Design the case that joins a robot joint's gear to its motor. Zero is the ring gear's rear face; positive runs toward the motor.

- Ring gear: rim Ø110, free for centring from −6.5 to 0. Its twelve M5 screw heads (Ø8.5 × 5) stand out on Ø100. The grease space inside is Ø85 and must be sealed at this face.
- Six M3 tie screws on Ø116, each midway between two of the gear's screws, arrive from the front and end at −0.8.
- Shaft seal 50 × 58 × 4 from 0.5; bearing 50 × 65 × 7 from 5.5.
- Stator Ø115, bonded, 20–45. Windings Ø109.4 reach 6.5 beyond each end.
- Rear plate: spigot Ø115 from 52.5, face at 54, six M2.5 screws on Ø120 entering 7.5, each 15° anticlockwise of a tie screw as seen from the motor's end.

The whole slides into a Ø126 bore. It holds 6.2 N m of motor torque and the gear's thrust, and carries the windings' heat away. Quantity: 400 a year.

One piece has to hold gear, bearing and stator on a common axis, so I turn it from 6061 tube. Aluminium also spreads the windings' heat. It is anodised.

The outside is Ø125, half a millimetre clear of the bore all round. The stator's seat has 0.06 on the diameter for adhesive and leaves a 5 mm wall. That wall takes the rear plate's M2.5 threads. At the front a lip reaches 6.5 over the ring gear's rim, centres it, and holds the M3 threads.

A cross wall carries seal and bearing. Twelve pockets, Ø9.5 × 5.5 deep, swallow the gear's screw heads and leave 7 mm of metal behind them. Between pockets and grease space there is room only for a thin face O-ring, so its groove is 0.8 deep. The bore ahead of the stator is Ø110.8: it clears the windings and leaves a step that locates the stator.

CAD program (FreeCAD, mm):

```python
"""Large motor case. The brief's zero, the ring gear's rear face, lies at z = 51.8 here; +z runs toward the motor in both."""

import math
import FreeCAD as App
import Part
from FreeCAD import Vector

PLAY = 0.04  # between a pilot and its bore, on the diameter
BOND = 0.06  # room for adhesive, added to the bore of a bonded seat
EDGE = 0.5  # lead-in chamfer
FACE_CORD, FACE_GROOVE_W, FACE_GROOVE_DEPTH = 1, 1.6, 0.8  # the thin O-rings that close the gear's grease room, inside its circle of screws
SEAL_W, PLATE_SPIGOT = 4, 1.5
PITCH = {2.5: 0.45, 3: 0.5}
TAP_DRILL = {2.5: 2.05, 3: 2.5}
SEAT = {5: 9.5}

# z = 0 is the housing's output end, +z runs to the cap
pilot = 126
stand, roller, proud = 8.5, (28, 124, 22.5), 6.5
gear_room, ring_d, ring_w, cup = 85, 110, 14, 23.8
gear_screws, tie_screws = (5, 12, 100, 25), (3, 6, 116, 50)  # thread, count, pitch circle, length
front, seal = (50, 65, 7), 58
stator, stack, end_turn, rim = 115, 25, 6.5, 2.8
plate_t, plate_screws = 10, (2.5, 6, 120, 16)

roller_front = proud - stand  # of the outer ring
cup_base = roller[2] - stand
ring_front = cup_base + cup
ring_back = ring_front + ring_w
gear_lip = ring_front + ring_w / 2 - 0.5  # gear case and motor case are each centred on half of the ring gear's rim
motor_lip = gear_lip + 1
seal_front = ring_back + 0.5
bearing_front = seal_front + SEAL_W + 1
wall_back = bearing_front + front[2]
stack_front = wall_back + 1 + end_turn
stack_back = stack_front + stack
coil_back = stack_back + end_turn
plate_front = coil_back + 1
case_back = plate_front + PLATE_SPIGOT
case_od = pilot - 1


def outline(corners):
    """Corners (radius, z) or (radius, z, chamfer) of a turned piece as points on the XZ plane."""
    points = []
    for k, (x, z, *edge) in enumerate(corners):
        here = Vector(x, 0, z)
        if not edge:
            points.append(here)
            continue
        for i in (k - 1, k + 1):
            x, z = corners[i % len(corners)][:2]
            points.append(here + (Vector(x, 0, z) - here).normalize() * edge[0])
    return points


def turned(corners):
    points = outline(corners)
    face = Part.Face(Part.makePolygon(points + points[:1]))
    return face.revolve(Vector(0, 0, 0), Vector(0, 0, 1), 360)


def ring(bore, od, z0, z1):
    """Corners of a plain ring."""
    return [(bore / 2, z0), (od / 2, z0), (od / 2, z1), (bore / 2, z1)]


def circle(screws, z, start=0):
    """Spots on a screw circle, on a face at z."""
    _, count, pcd, _ = screws
    angles = [math.radians(start + 360 * k / count) for k in range(count)]
    return [Vector(pcd / 2 * math.cos(a), pcd / 2 * math.sin(a), z) for a in angles]


def drill(spots, way, d, depth):
    """Cutters for like holes in a face that looks along way * z."""
    over = 0.3
    return [Part.makeCylinder(d / 2, depth + over, spot + Vector(0, 0, way * over), Vector(0, 0, -way)) for spot in spots]


def tapped(spots, way, m, grip):
    """Blind holes for screws that enter by grip."""
    depth, thread = round(grip + 3.5 * PITCH[m], 1), round(grip + 1.6 * PITCH[m], 1)
    return drill(spots, way, m, thread) + drill(spots, way, TAP_DRILL[m], depth)


coils = stator / 2 - rim + 0.7
shoulder = min(seal, front[1]) / 2 - 1.2

motor_case_section = [
    ((ring_d + PLAY) / 2, motor_lip, 0.3),
    (case_od / 2, motor_lip, EDGE),
    (case_od / 2, case_back, EDGE),
    ((stator + BOND) / 2, case_back, EDGE),
    ((stator + BOND) / 2, stack_front),
    (coils, stack_front),
    (coils, wall_back),
    (front[1] / 2, wall_back, EDGE),
    (front[1] / 2, bearing_front),
    (front[1] / 2 - 2, bearing_front),
    (front[1] / 2 - 2, seal_front + SEAL_W + 0.5),
    (shoulder, seal_front + SEAL_W + 0.5),
    (shoulder, seal_front + SEAL_W),
    (seal / 2, seal_front + SEAL_W),
    (seal / 2, seal_front, EDGE),
    (gear_room / 2, seal_front),
    (gear_room / 2, ring_back),
    ((ring_d + PLAY) / 2, ring_back),
]

# The O-ring at the ring gear's back
groove_d = gear_room + 2 + FACE_CORD
face_groove = ring(groove_d - FACE_GROOVE_W, groove_d + FACE_GROOVE_W, ring_back, ring_back + FACE_GROOVE_DEPTH)

# The screws that hold the cartridge together; tie screws stand between those of the gear
long_screw_head = roller_front + tie_screws[0]
holes = tapped(circle(tie_screws, motor_lip, 180 / gear_screws[1]), -1, tie_screws[0], long_screw_head + tie_screws[3] - motor_lip)
holes += tapped(circle(plate_screws, case_back, 90), 1, plate_screws[0], plate_screws[3] - plate_t + PLATE_SPIGOT)
holes += drill(circle(gear_screws, ring_back), -1, SEAT[gear_screws[0]], gear_screws[0] + 0.5)  # room for the heads of the gear's screws

case = turned(motor_case_section).cut(turned(face_groove))
for hole in holes:
    case = case.cut(hole)

result = case
Part.show(result)
```
